Twelve magnets spin round the stator of a 10 mm class motor. This part holds them and closes their magnetic circuit. Heights are from the shoulder of the rotor's aluminium cap on which it stands.

- The cap's rim, 9.716 mm across and 0.6 mm thick, enters it to 1.8 mm height. Twelve notches in the rim's top 0.5 mm take the magnets' ends. The joint must hold without adhesive.
- The magnets are N38H, 0.03 g each, 1.8 mm wide at mid-thickness and 3 mm long. They are bonded inside at heights 1.3 to 4.3 mm, with their outer faces on 9.66 mm. The gap field is about 1 T.
- A propeller cup guides on its outside with a bore of 10.6 mm.
- Fixed motor parts begin at 5.3 mm height.
- Speed up to 65,250 rpm; indoor air.
- 400,000 a year.

The part must carry flux, so it is steel, and plain S235 does this cheaply. Bore and outside are turned from tube in one chucking, which keeps them concentric for balance. It is then blackened against rust.

The bore is 9.70 mm: 0.016 mm tight on the cap and 0.02 mm a side for the magnets' adhesive. With ring and rim sharing the stretch, the press puts roughly 110 MPa in the steel.

The outside is 10.5 mm, which leaves a 0.4 mm wall and 0.1 mm of play in the propeller. Half a magnet's flux, 1 T × 0.9 × 3 mm, spread over 0.4 × 4.9 mm of wall, gives 1.4 T. It will be higher beside the magnets, so I make the ring 4.9 mm tall, well past their length.

At top speed each magnet pulls outward with about 6 N. Together they add only 6 MPa of hoop stress. A 0.1 mm chamfer starts the ring onto the cap.

CAD program (build123d, mm):

```python
"""Rotor ring, drawn at its height in the motor: the cap's shoulder, from which the brief counts, is at z = 13.7."""

from build123d import *

LEAD_IN = 0.1
BELL_D, BELL_T, BELL_Z, BELL_TOP = 10.5, 0.4, 13.3, 18.6
CAP_LIP = 0.4


def turned(*profile):
    """A round piece about z from its half section: radius, height."""
    with BuildPart() as part:
        with BuildSketch(Plane.XZ):
            Polygon(*profile, align=None)
        revolve(axis=Axis.Z)
    return part.part


bore, skin, foot = BELL_D / 2 - BELL_T, BELL_D / 2, BELL_Z + CAP_LIP

result = turned((bore + LEAD_IN, foot), (skin, foot), (skin, BELL_TOP), (bore, BELL_TOP), (bore, foot + LEAD_IN))
```
